At each end of a switch's cross rod something must keep the stacked blades and spacers from sliding off. The rod is plain glass-fibre bar, 12 mm thick, and stands 9.5 mm out from the face of the last steel lug; that lug's head is round, 25 mm across, and is live at 500 V. A hand may knock or pull the end with 200 N, and the lug conducts heat from the blade. The face against the lug must be square to the rod. There is free space outward and all round, but for one thing: at one end of the rod the blade lies on the outer side of its lug, and its edge passes 16 mm from the rod's axis. Two go on every switch, 6,000 a year.

Beside a hot, live lug I want an insulator that doesn't soften, so the cap is glass-filled polyester (BMC), compression moulded and glued on with epoxy. Glue needs neither a thread nor a cross hole in the glass-fibre rod. Over 9.5 mm of rod the bond has π × 12 × 9.5 = 358 mm², so 200 N loads it to under 0.6 MPa.

The blind bore is 12.2 mm wide and 10 mm deep, which leaves half a millimetre at the bottom for epoxy. It opens at 0.6° a side to release from its core pin.

A collar of 25 mm covers the lug's round head and seats squarely on it. Where the blade lies outside the lug, the collar clears its edge by 16 − 12.5 = 3.5 mm. Behind it the body drops to 21.5 mm, so the side wall is about 4.6 mm against 4 mm at the end; near-even walls cure evenly. The outer end is rounded at 5 mm for the hand.

The part in OpenSCAD (millimetres):

```openscad
// Cap.

$fn = 96;

COLLAR_D = 25;
COLLAR_L = 4;
SLEEVE_D = 21.5;
CAP_L = 14;
CAP_R = 5;
CORE_HOLE = 12.2;
CAP_BORE = 10;
BORE_DRAFT = tan(0.6);
COLLAR = [[COLLAR_D / 2, 0], [COLLAR_D / 2 - 0.1, COLLAR_L - 1], [SLEEVE_D / 2, COLLAR_L]];

bore = CORE_HOLE / 2;  // room for the epoxy
sleeve_top = [SLEEVE_D / 2 - 0.5, CAP_L];
bore_top = [bore, CAP_BORE];
bore_mouth = [bore + BORE_DRAFT * CAP_BORE, 0];

// Arc of radius r that rounds corner p on the way from a to b
function fillet(a, p, b, r) =
    let (
        u = (a - p) / norm(a - p),
        v = (b - p) / norm(b - p),
        half = acos(u * v) / 2,
        centre = p + (u + v) / norm(u + v) * r / sin(half),
        first = p + u * r / tan(half) - centre,
        start = atan2(first[1], first[0]),
        sweep = -sign(cross(u, v)) * (180 - 2 * half),
        steps = ceil($fn * abs(sweep) / 360)
    )
    [for (i = [0:steps])
        let (t = start + sweep * i / steps)
        centre + r * [cos(t), sin(t)]];

module section() {
    polygon(concat(
        [bore_mouth, COLLAR[0]],
        fillet(COLLAR[0], COLLAR[1], COLLAR[2], 1),
        fillet(COLLAR[1], COLLAR[2], sleeve_top, 1),
        fillet(COLLAR[2], sleeve_top, [0, CAP_L], CAP_R),
        [[0, CAP_L], [0, CAP_BORE]],
        fillet([0, CAP_BORE], bore_top, bore_mouth, 0.5)
    ));
}

rotate_extrude() section();
```
